- Turned by finger and thumb, it moves a telescope's eyepiece draw lengthwise.
- It runs on a fixed tube 19 mm in diameter, between two brackets. Datum: the rear face of the front bracket; the other bracket is 23 mm behind it.
- A plastic thrust washer lies against each bracket, 24 mm outside, 19.3 mm inside, 0.5 mm thick.
- The draw carries a steel pin with a round head 4.5 mm across, whose top is 10.65 mm from the axis. A straight slot lets it move only lengthwise, from 5.75 to 17.75 mm behind the datum.
- The pin is fitted before this part goes on from the front.
- Push needed on the draw: 8 N. It must stay where it is set. Half a millimetre of travel should be easy to judge.
- A finder tube runs 31.5 mm above the axis; fingers need the space between.
- Yearly need: 800, for indoor use.

A helical groove inside the collar drives the pin. With a lead of 6 mm, the 12 mm of travel takes two turns and half a millimetre takes 30°. The groove climbs at about 5°, so ordinary friction between brass and steel holds the setting.

The groove is 4.7 mm wide for the 4.5 mm head and 22 mm across at its root, 0.35 mm clear of the head's top. It runs out at both ends, so the collar screws on over the fitted pin. The bore's ends are chamfered by 1.5 mm.

The collar is turned from free-cutting brass C360, with the groove chased and the ribs hobbed. It is 21.8 mm long, which leaves 0.2 mm of end play between the washers. The body is 24 mm across, with 1 mm of wall outside the groove. A 26 mm band with 50 straight ribs gives the grip and leaves 18.5 mm below the finder for fingers.

The model, in FreeCAD:

```python
"""Focus collar.

z = 0 is the collar's front face, 0.6 mm behind the brief's datum with the end play shared; z runs to the rear.
BRACKETS_AT gives the middles of the brackets from another zero, with the datum at 53.25.
"""

import FreeCAD as App
import Part
from FreeCAD import Vector

TUBE_PLAY = 0.2
BREAK = 0.3
FOCUS_D = 19
COLLAR_D, KNURL_D, KNURL_L, KNURL_RIBS = 24, 26, 14.5, 50
GROOVE_D, GROOVE_W, GROOVE_CHAMFER, LEAD = 22, 4.7, 1.5, 6  # helical groove in the collar
WASHER_T, END_PLAY = 0.5, 0.2  # thickness of a thrust washer; play of the collar between the two
BRACKETS_AT = (50, 79.5)
BRACKET_W = 6.5
COLLAR_L = BRACKETS_AT[1] - BRACKETS_AT[0] - BRACKET_W - 2 * WASHER_T - END_PLAY


def rod(d, z0, z1):
    return Part.makeCylinder(d / 2, z1 - z0, Vector(0, 0, z0))


def rims(shape, d):
    """Circular edges of diameter d."""
    return [e for e in shape.Edges if isinstance(e.Curve, Part.Circle) and abs(e.Curve.Radius - d / 2) < 1e-5]


def ribs(d, count, z0, z1):
    """Straight ribs for the fingers, as a fine hob cuts them."""
    module = d / (count + 2)
    flank = [(-2.25 * module, 0.4 * module), (-module, 0.8 * module), (0, 1.3 * module)]
    outline = [(x, -y) for x, y in flank] + flank[::-1]
    points = [Vector(d / 2 + x, y, z0) for x, y in outline]
    gap = Part.Face(Part.makePolygon(points + points[:1])).extrude(Vector(0, 0, z1 - z0))
    return [gap.rotated(Vector(0, 0, 0), Vector(0, 0, 1), i * 360 / count) for i in range(count)]


# the groove runs out past both ends of the collar
x0, x1 = FOCUS_D - GROOVE_D / 2, GROOVE_D / 2
profile = Part.makePolygon(
    [
        Vector(x0, 0, -GROOVE_W / 2),
        Vector(x1, 0, -GROOVE_W / 2),
        Vector(x1, 0, GROOVE_W / 2),
        Vector(x0, 0, GROOVE_W / 2),
        Vector(x0, 0, -GROOVE_W / 2),
    ]
)
helix = Part.Wire(Part.makeHelix(LEAD, COLLAR_L + 2 * LEAD, GROOVE_D / 2))
groove = helix.makePipeShell([profile], True, True).translated(Vector(0, 0, -LEAD))

collar = rod(KNURL_D, (COLLAR_L - KNURL_L) / 2, (COLLAR_L + KNURL_L) / 2)
collar = collar.makeChamfer(BREAK, rims(collar, KNURL_D))
collar = collar.cut(ribs(KNURL_D, KNURL_RIBS, 0, COLLAR_L))
collar = collar.fuse(rod(COLLAR_D, 0, COLLAR_L))
collar = collar.cut(rod(FOCUS_D + TUBE_PLAY, 0, COLLAR_L))
collar = collar.makeChamfer(GROOVE_CHAMFER, rims(collar, FOCUS_D + TUBE_PLAY))
collar = collar.cut(groove)

result = collar
Part.show(result)
```
